- Datum: the knee axis, which is the output shaft of the knee servo; the foot lies toward −x.
- The part is the lower leg of a walking robot. It holds the knee servo and stands on the table.
- Servo case: 22.8 x 12.2 mm, long side along x, centred at x = −5.3. It enters from behind.
- Servo tabs: bear on the rear face, with 2 mm holes at x = −19.2 and 8.6. The horn turns 8.5 mm in front of the tabs.
- Foot: ends 58 mm from the knee axis.
- Load: 1.5 N upward at the foot, with the foot 36 mm to the side of the knee axis.
- Tabletops in dry rooms. 12,000 a year, for both sides of the robot.

The servo's tabs need one flat face, and the foot can lie in the same plane. So the shin is a single 3 mm acrylic plate, laser-cut, 72 mm long overall.

A window of 23.2 x 13 mm lets the servo's cover through, with 0.2 mm of play at each end and 0.4 mm at each side. The plate is 15.5 mm wide there, which leaves 1.25 mm beside the window. The tabs bridge it lengthwise, held by screws through two 2.2 mm holes.

Below the servo the plate narrows in an arc to a stem 2.8 mm wide, from x = −36 to the foot. The foot's corners are rounded to 1 mm, so it rolls on the table as the leg tilts.

The stem's top is 21 mm from the contact point. The moment there is 1.5 N × 36 mm × 21 / 57 = 20 N mm, and the section has 3.9 mm³, which gives 5 MPa. The plate is symmetrical about x and serves both sides.

The model, in build123d:

```python
"""Shin. Origin on the knee axis, the foot toward -x."""

from build123d import *

CASE_X = -5.3  # middle of the case, from the output axis
TAB_PITCH = 27.8
SHEET = 3
CORNER_R = 0.5
WINDOW_L, WINDOW_W = 23.2, 13  # the SG90 case, with play
TAB_SCREW_HOLE = 2.2  # the least that the laser cuts in this sheet
SHIN, SHIN_W, SHIN_HEAD, SHIN_HEAD_R = 58, 15.5, 14, 4.5  # SHIN: knee axis to foot
SHIN_SHOULDER, SHIN_SHOULDER_R, SHIN_STEM, FOOT_W, FOOT_R = 20.5, 3, 36, 2.8, 1

with BuildPart() as shin:
    with BuildSketch() as outline:
        with BuildLine():
            stem = Polyline((-SHIN, 0), (-SHIN, FOOT_W / 2), (-SHIN_STEM, FOOT_W / 2))
            flare = TangentArc(stem @ 1, (-SHIN_SHOULDER, SHIN_W / 2), tangent=(1, 0))
            Polyline(flare @ 1, (SHIN_HEAD, SHIN_W / 2), (SHIN_HEAD, 0))
            mirror(about=Plane.XZ)
        make_face()
        for x, radius in ((-SHIN, FOOT_R), (-SHIN_SHOULDER, SHIN_SHOULDER_R), (SHIN_HEAD, SHIN_HEAD_R)):
            fillet(outline.vertices().filter_by(lambda v: abs(v.X - x) < 0.01 and abs(v.Y) > 1), radius)
        with Locations((CASE_X, 0)):
            RectangleRounded(WINDOW_L, WINDOW_W, CORNER_R, mode=Mode.SUBTRACT)
    extrude(amount=SHEET)
    with Locations((CASE_X, 0)):
        with GridLocations(TAB_PITCH, 0, 2, 1):
            Hole(TAB_SCREW_HOLE / 2)

result = shin.part
```
